At the bottom of each step, a stepper's pedal arm lands on a round steel floor tube of 50.8 mm diameter, and this part between them ends the stroke softly. It sits under the arm on a flat face 34 mm wide, with its axis 15 mm from the arm's end, and is held by a 4.2 x 13 mm tapping screw whose head is 8 mm across and 3.5 mm high. First contact should come with the arm 12 to 16 mm from the tube; a heavy user presses with up to 1,180 N, thousands of times, and the screw must never touch the tube. Two go into each of 100,000 steppers a year.

Repeated landing calls for a springy material, so this is natural rubber, compression moulded. It is a plain round block, 26 mm across and 14 mm high, which fits the arm's flat face and puts first contact in the middle of the allowed range.

The screw sits at the bottom of a pocket, on a 4 mm floor of rubber. Its head ends 7.5 mm from the arm, which leaves 6.5 mm to the bumper's face. I estimate that the heaviest user squeezes the rubber by 5 mm, so about 1.5 mm should remain. That has to be tested with the chosen hardness.

The pocket is 10 mm wide at its floor and 11 mm at the mouth, so it clears the head and leaves the mould easily. The outside narrows by 1 mm a side toward the tube, and its edge is rounded by 2 mm so that it doesn't tear.

The model, in FreeCAD:

```python
"""Bumper, drawn upside down: z = 0 lies on the arm, and z runs toward the tube.

The heaviest user squeezes it by 5 mm; its screw's head lies 6.5 deep.
"""

import FreeCAD as App
import Part
from FreeCAD import Vector

BUMPER_D = 26
BUMPER_H = 14
BUMPER_FLOOR = 4


def turned(*profile):
    """A profile of (radius, z) revolved about Z."""
    points = [Vector(x, 0, z) for x, z in profile]
    face = Part.Face(Part.makePolygon(points + points[:1]))
    return face.revolve(Vector(0, 0, 0), Vector(0, 0, 1), 360)


r = BUMPER_D / 2

body = turned((2.2, 0), (r, 0), (r - 1, BUMPER_H), (5.5, BUMPER_H), (5, BUMPER_FLOOR), (2.2, BUMPER_FLOOR))
rim = [e for e in body.Edges if isinstance(e.Curve, Part.Circle) and abs(e.Curve.Radius - (r - 1)) < 1e-6]

result = body.makeFillet(2, rim)
Part.show(result)
```
